Between a small motor and a milling spindle we need a coupling that passes torque and nothing else. Both turn at up to 12,000 rpm on their own bearings, and their axes may be 0.05 mm apart.

Datum: the spindle's top end, on its axis. The motor's face is 0.6 above. Its shaft, 3.99 in diameter with a flat 1.5 from the axis, reaches 6.4 down into the spindle's 6.5 mm bore, which is 7 deep. The flat ends level with the datum; above it the shaft is round. A slot 2 wide and 2.2 deep crosses the spindle's end. From 0.4 down, a lock nut surrounds the slot and leaves 9.2 mm across.

Torque is 0.04 N m continuous and 0.12 N m at stall. The motor is lowered in with the coupling already on its shaft, out of sight, so the two must find each other easily. Yearly need: 10,000.

The coupling must grip one side and float on the other. A one-piece sleeve with two lugs in the slot would do that, but with the axes apart one lug would carry the whole torque. Its force would push both shafts sideways: 0.12/0.0036 = 33 N at stall, and 0.04/0.0036 = 11 N in steady work.

So this is an Oldham coupling of two small mouldings: a hub pressed onto the shaft and, above it, a loose ring that carries the lugs. The ring is acetal, because acetal slides on steel without grease. The hub is PA66, because acetal wears badly on acetal. They are separate pieces, each with its own mould. The program below has both, and its result is the ring; make_drive_hub() builds the hub.

The hub's D-shaped bore is 3.94 wide, so it presses onto the 3.99 shaft. The ring goes on first; then a flat plate pushes the hub on until it is level with the shaft's end. The hub's body holds 3 of the flat's length. Without any help from friction, stall puts 0.12/0.00088 = 136 N on half the flat's width, about 4 mm². That is 34 MPa on average, which PA66 stands for short times.

Hub and ring are 6.2 in diameter at their tops, with 0.15 of play a side in the spindle's bore. They taper by 1 degree, which helps them in.

Two lugs on the ring drop into the slot. They are 1.8 thick, for 0.1 of play a side, and 1.6 deep. Across their ends they measure 8.6 and clear the lock nut. Two tongues on the hub, at right angles to the lugs, stand in notches in the ring's underside and drive it. The ring can slide 0.15 both ways along the tongues and along the slot, more than the 0.05 offset.

The ring's bore is D-shaped too, with 0.15 of room round the shaft. So the ring is held between the hub and the end of the shaft's flat, with 0.4 of play up and down. It can't drop off while the motor is lowered in, and it can't rise to the motor's face. At its lowest the lugs are still 0.2 above the slot's floor, so no thrust passes.

Both lugs push equally hard in opposite directions, at stall with 0.12/0.0072 = 17 N each. On 1.04 mm² of flat contact that is 16 MPa. The tongues are nearer the axis and push with 0.12/0.0046 = 26 N each, on about 1.2 mm²: 22 MPa. Acetal stands both for short times. Above the notches the ring is only 1.6 high. There it reaches about 47 MPa at stall, and acetal yields at about 65.

Only friction is left to push the shafts sideways. With a coefficient of 0.2 it is 2.2 N along the slot and 3.5 N along the tongues in steady work, together about 4 N, and 12 N at stall. At the full offset the ring also rubs 0.2 mm along the slot and along the tongues in every turn. How fast that wears it, an endurance run must show.

The part in build123d (millimetres):

```python
"""Drive ring, and the hub that drives it. The spindle's top end lies at z = -1.6, on the z axis; z runs up toward the motor."""

import math
from functools import cache
from build123d import *

BLOCK_TOP = -1.5
BEARING_Z = (-31, -12)
MOTOR_FACE = BLOCK_TOP + 0.5
UP = (Align.CENTER, Align.CENTER, Align.MIN)


def tan(degrees):
    return math.tan(math.radians(degrees))


def window(*boxes, r=0):
    """A sketch of rectangles, each (x0, x1, y0, y1); slots, where r is half their width."""
    with BuildSketch() as sketch:
        for x0, x1, y0, y1 in boxes:
            w, h = abs(x1 - x0), abs(y1 - y0)
            with Locations(((x0 + x1) / 2, (y0 + y1) / 2)):
                if abs(max(w, h) - 2 * r) < 1e-6:
                    Circle(r)
                elif abs(min(w, h) - 2 * r) < 1e-6:
                    SlotOverall(max(w, h), 2 * r, rotation=90 * (h > w))
                elif r:
                    RectangleRounded(w, h, r)
                else:
                    Rectangle(w, h)
    return sketch.sketch


def about(x, y, w, h):
    return x - w / 2, x + w / 2, y - h / 2, y + h / 2


def prism(sketch, z0, z1, draft=0, plane=Plane.XY, mode=Mode.ADD):
    """Extrudes a sketch from z0 to z1 on a plane; it narrows toward z1 by the draft."""
    way = 1 if z1 > z0 else -1
    faces = [face if face.normal_at().Z * way > 0 else -face for face in sketch.faces()]
    return extrude([plane.offset(z0) * face for face in faces], amount=abs(z1 - z0), taper=draft, mode=mode)


def pins(points, r, z0, z1, draft=0, plane=Plane.XY, mode=Mode.ADD):
    """Round bosses or cores of radius r at z0, narrowing toward z1."""
    with Locations(*[plane.location * Location((a, b, z0), (180 * (z1 < z0), 0, 0)) for a, b in points]):
        if draft:
            Cone(r, r - abs(z1 - z0) * tan(draft), abs(z1 - z0), align=UP, mode=mode)
        else:
            Cylinder(r, abs(z1 - z0), align=UP, mode=mode)


SPINDLE_BEARING = (10, 22, 6)
STACK_TOP = BEARING_Z[1] + SPINDLE_BEARING[2]
SPINDLE_TOP = MOTOR_FACE - 0.6
LOCK_RELIEF = (8.9, STACK_TOP - 0.6, 1.1)
SHAFT_D, SHAFT_FLAT, COUPLING_BORE, COUPLING_L, DRIVE_SLOT = 4, 1.5, 6.5, 6, (2, 2.2)
BODY_R = COUPLING_BORE / 2 - 0.15
RING_L, RING_PLAY, RING_ROOM = 3, 0.2, 0.15  # the ring's length, its play up and down as drawn, and its room round the shaft
TONGUE_W, TONGUE_L, TONGUE_PLAY = 2, 1.2, 0.05
RING_TOP = SPINDLE_TOP - RING_PLAY
RING_END = RING_TOP - RING_L
HUB_TOP, HUB_END = RING_END - RING_PLAY, SPINDLE_TOP - COUPLING_L - 0.4  # the hub ends level with the shaft
TONGUE_TOP = HUB_TOP + TONGUE_L


def shaft_bore(r, flat):
    """A D-shaped bore of radius r, with its flat at a distance from the axis."""
    with BuildSketch() as bore:
        Circle(r)
        with Locations((0, -flat)):
            Rectangle(SHAFT_D, SHAFT_D, align=(Align.CENTER, Align.MAX), mode=Mode.SUBTRACT)
    return bore.sketch


@cache
def make_drive_hub():  # PA66, pressed onto the motor's shaft; its two tongues drive the ring
    with BuildPart() as hub:
        pins([(0, 0)], BODY_R, TONGUE_TOP, HUB_END, 1)
        prism(window(*[(s * TONGUE_W / 2, s * 4, -4, 4) for s in (-1, 1)]), HUB_TOP, TONGUE_TOP, mode=Mode.SUBTRACT)
        prism(shaft_bore(SHAFT_D / 2 - 0.03, SHAFT_FLAT - 0.02), TONGUE_TOP, HUB_END, mode=Mode.SUBTRACT)
    return hub.part


@cache
def make_drive_ring():  # acetal, loose between the hub and the end of the shaft's flat; its lugs float in the spindle's slot
    notch = TONGUE_W / 2 + TONGUE_PLAY
    with BuildPart() as ring:
        pins([(0, 0)], BODY_R, RING_TOP, RING_END, 1)
        prism(window(about(0, 0, LOCK_RELIEF[0] - 0.3, DRIVE_SLOT[0] - 0.2), r=0.4), RING_TOP, SPINDLE_TOP - DRIVE_SLOT[1] + 0.2 + RING_PLAY, 1)
        prism(shaft_bore(SHAFT_D / 2 + RING_ROOM, SHAFT_FLAT + RING_ROOM), RING_TOP, RING_END, mode=Mode.SUBTRACT)
        prism(window((-notch, notch, RING_END - 1, TONGUE_TOP + RING_PLAY + 0.2), r=0.2), -4, 4, plane=Plane.XZ, mode=Mode.SUBTRACT)  # the tongues' notches
    return ring.part


result = make_drive_ring()  # the hub is a piece of its own: make_drive_hub()
```
